Each kit of a walking toy holds four of these cranks, 20,000 a year, which guide the legs on a circle of 15 mm radius at up to 90 rpm. The crank sits on the end of a 2 mm steel axle with a flat, 8 mm long, that leaves 1.5 mm of its diameter. Counting depth from the crank's face toward the leg, the axle ends at 1.2 mm and a fixed side plate begins at 9.45 mm, with a 2.8 mm notch round the axle. The sole's edge is at 6.2 mm, and the arm sweeps past it. The leg, 2.5 mm thick with a 4.5 mm hole, pulls with up to 2.6 N and is held on by a 2 x 6 mm tapping screw with a 5.5 mm washer. The crank has to point the same way as its partner at the far end, and go on by hand.

Phase comes from the bore. It is a D of 2.1 mm, so the crank enters only one way round, and two ribs opposite the flat, 0.04 mm tight, push flat onto flat. The ribs are only 2 mm long, to keep the push within reach of a hand; I estimate about 60 N, still to be tried with children.

The bore is 7.8 mm deep in a 9 mm hub. The crank thus stops on the axle's end with 0.45 mm left to the side plate, and the hub's nose is wide enough to bridge the notch there.

With 20,000 a year it is moulded in acetal, which needs no bush in the leg. Arm and leg pin come in the same shot. The arm, 5 mm wide and 4.5 mm thick, passes the sole by 1.7 mm and is cored by a 3 mm pocket. The pin is 4 mm in diameter and 3 mm long: the washer tightens on its end, and the leg keeps 0.5 mm of float. There is also a 1.6 mm hole 10 mm out.

The model, in FreeCAD:

```python
"""Crank. The idlers' crank. Two ribs push the axle's flat onto the flat of the D bore, which lines the arm up with the one opposite."""

import math
import FreeCAD as App
import Part
from FreeCAD import Vector

SIDES = (-1, 1)
THROW = 15
ROD = 2
ROD_FLAT = 1.5
HUB, HUB_NOSE = 5.4, 0.6
HUB_LENGTH = 9
HUB_BORE, HUB_DEPTH = 2.1, 7.8
BORE_RIB, BORE_RIB_LENGTH, BORE_RIB_ANGLE, BORE_RIB_CREST = 0.3, 2, 50, 1.92
LEAD_IN = 0.3
ARM_WIDTH = 5
ARM_THICKNESS, ARM_BLEND = 4.5, 0.8
SHORT_THROW = 10
POCKET_AT, POCKET_LENGTH, POCKET_WIDTH, POCKET_DEPTH = 5.2, 6, 2, 3         # core-out
PIN = 4
PIN_LENGTH = 3
PIN_LEAD = 0.2
DRAFT, DEEP_DRAFT = 1, 0.5
TAPPING = 2
PILOT = 0.8 * TAPPING

Z = Vector(0, 0, 1)


def drafted_slot(start, end, width, height):
    """A slot along x on z = 0, its round ends centred on start and end, narrowing upward by the draft."""
    low = width / 2
    high = low - height * math.tan(math.radians(DRAFT))
    profile = Part.makePolygon([
        Vector(start, -low, 0),
        Vector(start, low, 0),
        Vector(start, high, height),
        Vector(start, -high, height),
        Vector(start, -low, 0),
    ])
    slot = Part.Face(profile).extrude(Vector(end - start, 0, 0))
    ends = []
    for x, angle in ((start, 90), (end, -90)):
        centre = Vector(x, 0, 0)
        half = Part.makeCone(low, high, height, centre, Z, 180)
        half.rotate(centre, Z, angle)
        ends.append(half)
    return slot.multiFuse(ends).removeSplitter()


def crank_blank(hub):
    """The face toward the leg lies on z = 0, the hub points to the body and the arm along x."""
    arm = drafted_slot(0, THROW, ARM_WIDTH, ARM_THICKNESS)
    blank = hub.fuse(arm).removeSplitter()
    blend = [e for e in blank.Edges
             if abs(e.CenterOfMass.z - ARM_THICKNESS) < 1e-4 and 0 < e.CenterOfMass.x < POCKET_AT]
    blank = blank.makeFillet(ARM_BLEND, blend)

    reach = (POCKET_LENGTH - POCKET_WIDTH) / 2
    blank = blank.cut(drafted_slot(POCKET_AT - reach, POCKET_AT + reach, POCKET_WIDTH, POCKET_DEPTH))
    blank = blank.cut(Part.makeCylinder(PILOT / 2, ARM_THICKNESS, Vector(SHORT_THROW, 0, 0)))

    # The pin stands 0.5 proud of the leg, so the screw is drawn tight on it and the leg stays free
    tip = Vector(THROW, 0, -PIN_LENGTH)
    pin = Part.makeCone(PIN / 2 - PIN_LENGTH * math.tan(math.radians(DEEP_DRAFT)), PIN / 2, PIN_LENGTH, tip)
    pin = pin.makeChamfer(PIN_LEAD, [e for e in pin.Edges if abs(e.CenterOfMass.z + PIN_LENGTH) < 1e-4])
    blank = blank.fuse(pin).removeSplitter()

    blank = blank.cut(Part.makeCylinder(PILOT / 2, PIN_LENGTH + ARM_THICKNESS, tip))
    countersink = Part.makeCone(TAPPING / 2, 0, TAPPING / 2 / math.tan(math.radians(60 / 2)), tip)
    return blank.cut(countersink)


hub = Part.makeCone(HUB / 2, HUB / 2 - HUB_LENGTH * math.tan(math.radians(DRAFT)), HUB_LENGTH)
hub = hub.makeChamfer(HUB_NOSE, [e for e in hub.Edges if abs(e.CenterOfMass.z - HUB_LENGTH) < 1e-4])
# The seam faces away from the arm, so the blend at its root is one edge
hub.rotate(Vector(0, 0, 0), Z, 180)
blank, floor = crank_blank(hub), HUB_LENGTH - HUB_DEPTH

bore = Part.makeCylinder(HUB_BORE / 2, HUB_DEPTH, Vector(0, 0, floor))
flat = Part.makeBox(ROD, HUB, HUB_DEPTH + 2, Vector(ROD_FLAT - ROD / 2, -HUB / 2, floor - 1))
crank = blank.cut(bore.cut(flat))
mouth = [e for e in crank.Edges
         if e.BoundBox.ZMin > HUB_LENGTH - 0.01 and e.BoundBox.XMax < HUB_BORE / 2]
crank = crank.makeChamfer(LEAD_IN, mouth)

crest = Part.makeCylinder(BORE_RIB_CREST / 2, BORE_RIB_LENGTH + 2, Vector(0, 0, floor - 1))
ribs = []
for side in SIDES:
    rib = Part.makeBox(HUB_BORE, BORE_RIB, BORE_RIB_LENGTH, Vector(-HUB_BORE, -BORE_RIB / 2, floor))
    rib.rotate(Vector(0, 0, 0), Z, side * BORE_RIB_ANGLE)
    ribs.append(rib.cut(crest))
crank = crank.multiFuse(ribs).removeSplitter()

result = crank
Part.show(result)
```
